- One of two glowing arcs round a robot's face that show it is awake. It spreads the light of the LEDs behind it.
- Datum: centre of the flat face; depth runs inward from the outer surface.
- Face wall: 2 mm thick. The arc shines through a slot between diameters 97 and 103, which ends 4 mm from the face's horizontal centre line.
- It is put in from inside the head and must not fall or be pushed out forward.
- LED board: a ring 82 to 106 mm across, its front at depth 6.
- The board's posts are 5 mm thick and stand on an 89.6 mm circle, at 45° and 135°.
- Indoors, wiped clean often.
- Quantity: 200 a year.

Light has to pass but the single LEDs should not show, so the arc is printed in translucent resin. That also suits a thin, curved piece at 200 a year.

The front part fills the slot with 0.15 mm of play on each side, which makes it 2.7 mm wide. It stands 0.6 mm proud of the face, so the glow can be seen from the side too.

Behind the wall a flange, 1 mm thick and 4.6 mm wide, overlaps the slot by 0.8 mm along both edges. It stops the arc from coming out forward, gives the adhesive a flat face, and covers the gap round the edge, so that no LED shows straight through it. Being translucent, it still lets a soft glow into that gap. Its inner edge lies at a radius of 47.7 mm, just outside the posts, which reach 47.3.

The flange's back is at depth 3. That leaves 3 mm to the LED board for the LEDs themselves and for their light to spread. The same piece, turned by 180°, makes the other arc.

CAD program (FreeCAD, mm):

```python
"""Light arc."""

import FreeCAD as App
import Part
from FreeCAD import Vector

WALL = 2
FAR = 1400

LIGHT_RING, LIGHT_GAP = (97, 103), 4


def light_arc(play, start, end):
    inner, outer = LIGHT_RING
    height = end - start
    base = Vector(0, 0, start)
    ring = Part.makeCylinder((outer - play) / 2, height, base).cut(
        Part.makeCylinder((inner + play) / 2, height, base)
    )
    panel = Part.makeBox(2 * FAR, FAR, height, Vector(-FAR, LIGHT_GAP + play / 2, start))
    return ring.common(panel)


def make_light_arc():
    arc = light_arc(0.3, -WALL, 0.6)
    arc = arc.fuse(light_arc(-1.6, -WALL - 1, -WALL))
    return arc.removeSplitter()


result = make_light_arc()
Part.show(result)
```
